- Closes a window in the hollow forearm of a robot, with the arm's cables behind it.
- The window measures 144 x 34 mm with round ends. It lies in the middle of a flat pad, 216 x 60 mm, which stays as cast.
- A closed-cell foam gasket goes between, 5 mm thick and squeezed to 3.3 mm. It is cut to the cover's outline.
- The M6 threads for the cover's screws go right through the forearm's wall, 10 mm thick there, into the room with the cables.
- The forearm turns about its own length, so the cover may face any way, also down.
- Hall dust and hose water must stay out. No load but the gasket's pressure and an occasional knock.
- Two windows per robot, which makes 3,000 covers a year.

Soft foam evens out the raw casting, so the cover needs no machined face and few screws. A flat plate of 3 mm mild steel is enough, cut on the laser.

It measures 210 x 54 mm with 24 mm corners and stays 3 mm inside the pad all round. That leaves a band of foam 10 mm wide along the window's sides and 33 mm at its ends. The ends are long because the screws go there.

Two M6 screws stand 176 mm apart on the centre line. Between each screw hole and the window there are still nearly 13 mm of foam. With two screws a fitter has the cover off quickly.

The screws are M6 x 16 with sealing thread lock, also under the head. It keeps water out of the open threads and holds the screws, which soft foam hardly clamps; it is renewed whenever the cover has been off. Nothing stops the screws at the right squeeze, so the fitter tightens them by turns only until the foam is down to 3.3 mm.

The plate is tumbled to break its edges and then powder-coated, since it gets wet.

The model, in build123d:

```python
"""Tube cover."""

import math
from typing import NamedTuple
from build123d import *

PITCH = {3: 0.5, 4: 0.7, 5: 0.8, 6: 1, 8: 1.25, 10: 1.5, 12: 1.75, 16: 2, 20: 2.5, 24: 3}
TAP_DRILL = {3: 2.5, 4: 3.3, 5: 4.2, 6: 5, 8: 6.8, 10: 8.5, 12: 10.2, 16: 14, 20: 17.5, 24: 21}
CLEARANCE = {3: 3.4, 4: 4.5, 5: 5.5, 6: 6.6, 8: 9, 10: 11, 12: 13.5, 16: 17.5, 20: 22}
LEAD_IN = 0.8
CUT = Mode.SUBTRACT
CENTRE = (0, 0)


def spot(axis, across, level):
    u, v = across
    return Vector({"X": (level, u, v), "Y": (u, level, v), "Z": (u, v, level)}[axis])


def polar(radius, angle, about=CENTRE):
    return about[0] + radius * math.cos(math.radians(angle)), about[1] + radius * math.sin(math.radians(angle))


def grid(us, vs):
    return tuple((u, v) for u in us for v in vs)


def facing(at, z, x=None):
    """The place of a piece whose own z points along z."""
    return Plane(at, x_dir=x or ((0, 1, 0) if abs(Vector(z).X) > 0.9 else (1, 0, 0)), z_dir=z).location


class Drilling(NamedTuple):
    """A drilled hole; tapped to the depth of its thread, or reamed."""
    at: Vector
    along: Vector
    d: float
    depth: float
    tap: float = 0
    thread: float = 0
    pitch: float = 0
    reamed: bool = False


def hole(axis, across, mouth, floor, d, reamed=False):
    return Drilling(spot(axis, across, mouth), spot(axis, CENTRE, floor - mouth).normalized(), d, abs(floor - mouth), reamed=reamed)


def tapped_hole(axis, across, mouth, floor, m, fine=0):
    pitch, plain = fine or PITCH[m], hole(axis, across, mouth, floor, m - fine if fine else TAP_DRILL[m])
    return plain._replace(depth=plain.depth + 2 * pitch, tap=m, thread=plain.depth, pitch=pitch)


class Screws(NamedTuple):
    """A pattern of screws: their heads bear at the level of seat, and their threads begin at joint."""
    axis: str
    points: tuple
    seat: float
    joint: float
    m: int
    length: int

    @property
    def way(self):
        return math.copysign(1, self.joint - self.seat)

    @property
    def places(self):
        return [facing(spot(self.axis, p, self.seat), spot(self.axis, CENTRE, -self.way)) for p in self.points]

    def clear(self, d=0):
        return [hole(self.axis, p, self.seat, self.joint, d or CLEARANCE[self.m]) for p in self.points]

    def tapped(self, through=0):
        depth = (through or self.length - abs(self.joint - self.seat)) + 2 * PITCH[self.m]
        return [tapped_hole(self.axis, p, self.joint, self.joint + self.way * depth, self.m) for p in self.points]

    def counterbores(self, mouth, d):
        return [Seat(self.axis, p, mouth, self.seat, d, 0, False) for p in self.points]


class Seat(NamedTuple):
    """A milled or ground bore with a flat floor and a lead-in; cored in a casting, or cut from the solid."""
    axis: str
    at: tuple
    mouth: float
    floor: float
    d: float
    lead: float = LEAD_IN
    cored: bool = True


def tangents(circles, inset=0):
    """For circles (u, v, radius) in anticlockwise order: the direction in which each flank looks, and its two ends."""
    flanks = []
    for a, b in zip(circles, (*circles[1:], circles[0])):
        look = math.degrees(math.atan2(b[1] - a[1], b[0] - a[0]) - math.acos((a[2] - b[2]) / math.dist(a[:2], b[:2])))
        flanks.append((look, polar(a[2] - inset, look, a), polar(b[2] - inset, look, b)))
    return flanks


def oblong(u0, u1, v0, v1, r):
    """A rounded rectangle, as the circles in its corners."""
    return (u1 - r, v0 + r, r), (u1 - r, v1 - r, r), (u0 + r, v1 - r, r), (u0 + r, v0 + r, r)


PLATE = 3
FOAM_GAP = 3.3
TUBE_COVER = oblong(-105, 105, -27, 27, 24)
TUBE_COVER_SCREWS = Screws("Z", grid((-88, 88), (0,)), PLATE + FOAM_GAP, 0, 6, 16)


def hull(circles, inset=0):
    """The face that a band round the circles encloses."""
    flanks, edges = tangents(circles, inset), []
    for k, circle in enumerate(circles):
        (before, _, start), (after, end, onward) = flanks[k - 1], flanks[k]
        middle = polar(circle[2] - inset, before + (after - before) % 360 / 2, circle)
        edges += [Edge.make_three_point_arc(start, middle, end), Edge.make_line(end, onward)]
    return Face(Wire(edges))


def disc(d, at=CENTRE):
    return Face(Wire.make_circle(d / 2, Plane((*at, 0))))


def screw_windows(screws, place=Location()):
    return [disc(CLEARANCE[screws.m], tuple((place * Pos(p)).position)[:2]) for p in screws.points]


shape = hull(TUBE_COVER)
thickness = PLATE
windows = screw_windows(TUBE_COVER_SCREWS)

with BuildPart() as plate:
    with BuildSketch():
        add(shape)
        add(windows, mode=CUT)
    extrude(amount=thickness)

result = plate.part
```
